Under a turntable's arm base, a dial's stem comes down through a bore. The part wanted here turns with it and stretches the fine spring that corrects the arm's inward pull.

Measure from the end of the stem. The stem is 7.1 mm across there, with a flat 3 mm from the axis and 2.9 mm high, and has a pilot hole for a 2.9 mm tapping screw, whose head is 5.5 mm across and 2.4 mm high. The bore's foot is 4.7 mm up. Between it and this part goes a foam washer, 7.5 x 11 x 3 mm, to be squeezed to 2.1 mm so that the dial stays where it is set.

The spring ends in a closed loop of 0.2 mm wire and pulls with 0.2 N at most. It must be hooked on 8 mm from the axis, 190° clockwise from the flat as seen from above, level with its other end, 4.3 mm below the stem. There is room to 11 mm radius and 9 mm down. 20,000 a year.

With 0.2 N to carry, shape matters more than strength, so this is a small ABS moulding.

The hub is 11 mm across, like the washer it presses on. Its height follows from the squeeze: the bore's foot is 4.7 mm above the stem's end and the foam needs 2.1 mm, so the hub rises 2.6 mm past the stem's end. With 4.3 mm below, it is 6.9 mm high.

The top has a socket with a flat, 0.12 mm clear of the stem's flat, so the crank fits only one way round. Below, a recess 6.4 mm across and 2.5 mm deep hides the screw's head, so that nothing stands in the spring's way. The 1.8 mm floor between them is what the screw clamps.

The lever is a tapering tongue 1.2 mm thick, flush with the underside, where the spring runs. Its 1.4 mm eye is 8 mm out, and its tip reaches 9.9 mm, inside the 11 mm allowed.

The part in CadQuery (millimetres):

```python
"""Skate crank. Its eye takes one hook of the anti-skate spring; its top squeezes the friction washer.

The origin lies on the axis in the underside, 4.3 mm below the stem's end; z points up.
DIAL_BOSS (the bore's foot) and CRANK_Z (the underside) are heights from a level 2.7 mm above the stem's end.
"""

from math import asin, cos, degrees, radians, sin, sqrt, tan
import cadquery as cq

DIAL_BOSS = 2
FOAM_FITTED = 2.1
CRANK_R = 8
CRANK_WAY = -100
CRANK_Z = -7
EYE_D, EYE_T = 1.4, 1.2


def polar(r, angle, at=(0, 0)):
    return at[0] + r * cos(radians(angle)), at[1] + r * sin(radians(angle))


def lean(height, angle):
    return height * tan(radians(angle))


def turned(profile):
    """A round body from its (radius, z) outline."""
    return cq.Workplane("XZ").polyline(profile).close().revolve(360, (0, 0), (0, 1))


def peg(d, z0, z1, draft=0):
    """A round post or core pin, d across at z0 and narrowing toward z1."""
    return turned([(0, z0), (d / 2, z0), (d / 2 - lean(abs(z1 - z0), draft), z1), (0, z1)])


def lobe(r0, r1, reach, angle):
    """Two circles and their tangents: r0 at the origin, r1 at reach."""
    side = 90 - degrees(asin((r0 - r1) / reach))
    tip = polar(reach, angle)
    return (
        cq.Workplane("XY")
        .moveTo(*polar(r0, angle - side))
        .lineTo(*polar(r1, angle - side, tip))
        .threePointArc(polar(r1, angle, tip), polar(r1, angle + side, tip))
        .lineTo(*polar(r0, angle + side))
        .threePointArc(polar(r0, angle + 180), polar(r0, angle - side))
        .close()
    )


def flatted(d, flat, z):
    """A circle with one flat, which faces +y."""
    half = sqrt((d / 2) ** 2 - flat**2)
    return (
        cq.Workplane("XY", origin=(0, 0, z))
        .moveTo(-half, flat)
        .threePointArc((0, -d / 2), (half, flat))
        .close()
    )


CRANK_H, CRANK_RECESS = DIAL_BOSS - FOAM_FITTED - CRANK_Z, (6.4, 2.5)

crank = (
    peg(11, 0, CRANK_H, 1)
    .union(lobe(4, 1.9, CRANK_R, CRANK_WAY).extrude(EYE_T))
    .cut(flatted(7.35, 3.12, 4.3).extrude(3))
    .cut(peg(CRANK_RECESS[0], 0, CRANK_RECESS[1]))
    .cut(cq.Workplane("XY").circle(1.6).extrude(CRANK_H))
    .cut(cq.Workplane("XY").moveTo(*polar(CRANK_R, CRANK_WAY)).circle(EYE_D / 2).extrude(EYE_T))
)

result = crank
```
